Three anodised pressure housings, tubes 450 mm across and about 200 kg each, lie between the side plates of a submarine's flooded frame, and each rests on two saddles, so six are needed a year. From the tube's axis, the plates' faces stand 260 mm to each side, with M10 screws coming through them 70 and 190 mm below; a steel band over the tube has feet whose undersides are 11 mm below the axis, drawn down by M8 screws 245 mm to each side with about 1 kN each. Cables up to 20 mm thick, with plugs up to 42 mm across on their ends, pass 150 to 210 mm to each side, 220 mm down, and battery fittings begin 263 mm down. Lifting at 2 g puts 2 kN on a saddle.

Acetal won't scratch the tube's anodising and doesn't corrode against it. The saddle is routed from 40 mm plate, so six need no mould.

The pressure is slight: 2,000 N from the lift and 2,000 N from the band's two screws, over 450 × 40 mm, make 0.22 MPa. The shape follows the neighbours. The saddle is 516 mm wide, which leaves 2 mm a side for shims, since a welded frame is never exact. It ends 258 mm below the axis, 5 mm above the battery fittings, with 33 mm of material under the tube.

Its top lies 14 mm below the axis, 3 mm short of the band's feet. The feet can't bottom on it, so the screws really do draw the band tight. The M8 threads run 24 mm deep and the M10 threads 26 mm, because plastic needs long threads. Two slots of 80 × 46 mm let the cables through below the tube. Their height comes from the plugs: slots 36 mm high would hold the cables, but be 6 mm too low for a 42 mm plug. At 46 mm it passes with 4 mm to spare, and 15 mm of material is left under the slots.

The model, in CadQuery:

```python
"""Saddle."""

import cadquery as cq

BAY = 260  # half the width between the girders
SHIM = 2  # what is bolted between welded plates ends this far short of each; its shims are cut from sheet as thick as the gap measures
HOUSING_R = 225
SADDLE_T = 40
SADDLE_H = 258
SADDLE_BOLTS = (-70, -190)
BAND_T = 3
BAND_DROP = 8
BAND_GAP = 3
BAND_BOLT = 245
SADDLE_SLOT = (178, -220)
PITCH = {3: 0.5, 4: 0.7, 5: 0.8, 6: 1, 8: 1.25, 10: 1.5, 12: 1.75, 16: 2, 20: 2.5, 24: 3}
SIDES = (-1, 1)  # starboard, port


def tapped(work, plane, places, size, thread):
    """Blind, drilled three pitches deeper than the thread."""
    pitch = PITCH[size]
    return (
        work.copyWorkplane(cq.Workplane(plane))
        .pushPoints(places)
        .cboreHole(round(size - pitch, 2), size, thread, depth=thread + 3 * pitch)
    )


SPAN = 2 * (BAY - SHIM)
SADDLE_TOP = -BAND_DROP - BAND_T - BAND_GAP  # the band's feet stand clear of it, so that they draw the band tight

saddle = (
    cq.Workplane("XY")
    .moveTo(0, (SADDLE_TOP - SADDLE_H) / 2)
    .rect(SPAN, SADDLE_H + SADDLE_TOP)
    .extrude(SADDLE_T)
    .moveTo(0, 0)
    .circle(HOUSING_R + 0.05)
    .extrude(SADDLE_T, combine="cut")
    .pushPoints([(s * SADDLE_SLOT[0], SADDLE_SLOT[1]) for s in SIDES])  # cable ways, high enough for the plugs
    .slot2D(80, 46)
    .extrude(SADDLE_T, combine="cut")
)

for s in SIDES:
    side = cq.Plane(origin=(s * SPAN / 2, 0, SADDLE_T / 2), xDir=(0, 1, 0), normal=(s, 0, 0))
    saddle = tapped(saddle, side, [(y, 0) for y in SADDLE_BOLTS], 10, 26)

top = cq.Plane(origin=(0, SADDLE_TOP, SADDLE_T / 2), xDir=(1, 0, 0), normal=(0, 1, 0))
saddle = tapped(saddle, top, [(s * BAND_BOLT, 0) for s in SIDES], 8, 24)

result = saddle
```
